The hood on top of our disinfection robot covers the upper lamp holders and carries the emergency stop. Twenty are needed each year.

Heights are from the upper face of the top lamp plate, which is 265 mm across and 4 mm thick.
- Presence sensors look out all round just below the plate. Their windows reach up to −7.4 mm and must stay clear.
- Holder flanges reach 130.5 mm from the axis up to +3 mm; their terminals reach 124 mm out, up to +14 mm.
- Four posts with 20 mm heads stand on a 186 mm circle, tops at +50.6 mm. The hood is joined to them.
- The stop button faces backward, its axis at +11.6 mm. It needs a 16.2 mm hole and has a 20 mm round nut inside.

People strike the button with the palm. UV-C shines from below, and the hood is wiped daily.

The hood is round, exposed to UV-C and made 20 times a year, so I spin it from 2 mm 5052-H32. The posts are welded in before powder coating, so no screw shows on top. Their lower ends and threads are masked from the powder: the hood covers live lamp holders, and is earthed through the posts and the lamp plate.

The outside is 270 mm, which leaves 0.5 mm round the lamp plate. The rim ends at −6.4 mm: it hides the plate's edge and stays 1 mm above the sensors' windows.

The stop button sets the height of the upright wall. Its nut needs a straight surface up to 10 mm above the button's axis, 28 mm from the rim. The wall rises 31 mm, of which 28.7 mm stays straight below the bend. The button's hole is drilled after spinning.

Above that a bevel leads to a top that is flat over 214 mm, wide enough for the posts' heads, which reach 103 mm from the axis. Both bends have a 4 mm inside radius.

The part in FreeCAD (millimetres):

```python
"""Cap. z = 0 is its rim, 6.4 below the lamp plate's upper face, and +y is backward; CAP_Z and STOP_Z are heights above the floor."""

import math

import FreeCAD as App
import Part
from FreeCAD import Vector

SKIN = 2  # sheet thickness
SPUN_R = 4  # inside radius of both bends
CAP_D, CAP_TOP_D, CAP_Z, CAP_RIM, CAP_H = 270, 220, 1377, 31, 59
STOP_Z = 1395
STOP_D = 16


def bend(centre, r, start, end):
    """Start, middle and end of an arc in the XZ plane, with angles from +x."""
    angles = (start, (start + end) / 2, end)
    return [centre + Vector(math.cos(a), 0, math.sin(a)) * r for a in angles]


def cap_profile():
    """The section of the sheet, from the rim to the axis."""
    outer_r = SPUN_R + SKIN
    tilt = math.atan2((CAP_D - CAP_TOP_D) / 2, CAP_H - CAP_RIM)  # of the cone from upright
    low = Vector(CAP_D / 2 - outer_r, 0, CAP_RIM - outer_r * math.tan(tilt / 2))
    high = Vector(CAP_TOP_D / 2 - outer_r * math.tan((math.pi / 2 - tilt) / 2), 0, CAP_H - outer_r)

    low_out = bend(low, outer_r, 0, tilt)
    high_out = bend(high, outer_r, tilt, math.pi / 2)
    high_in = bend(high, SPUN_R, math.pi / 2, tilt)
    low_in = bend(low, SPUN_R, tilt, 0)
    rim_out = Vector(CAP_D / 2, 0, 0)
    rim_in = Vector(CAP_D / 2 - SKIN, 0, 0)
    top_out = Vector(0, 0, CAP_H)
    top_in = Vector(0, 0, CAP_H - SKIN)

    curves = [
        Part.LineSegment(rim_out, low_out[0]),
        Part.Arc(*low_out),
        Part.LineSegment(low_out[2], high_out[0]),
        Part.Arc(*high_out),
        Part.LineSegment(high_out[2], top_out),
        Part.LineSegment(top_out, top_in),
        Part.LineSegment(top_in, high_in[0]),
        Part.Arc(*high_in),
        Part.LineSegment(high_in[2], low_in[0]),
        Part.Arc(*low_in),
        Part.LineSegment(low_in[2], rim_in),
        Part.LineSegment(rim_in, rim_out),
    ]
    return Part.Face(Part.Wire([c.toShape() for c in curves]))


cap = cap_profile().revolve(Vector(0, 0, 0), Vector(0, 0, 1), 360)
stop_hole = Part.makeCylinder((STOP_D + 0.2) / 2, 2 * SKIN, Vector(0, CAP_D / 2, STOP_Z - CAP_Z), Vector(0, -1, 0))
cap = cap.cut(stop_hole)  # stop button

result = cap
Part.show(result)
```
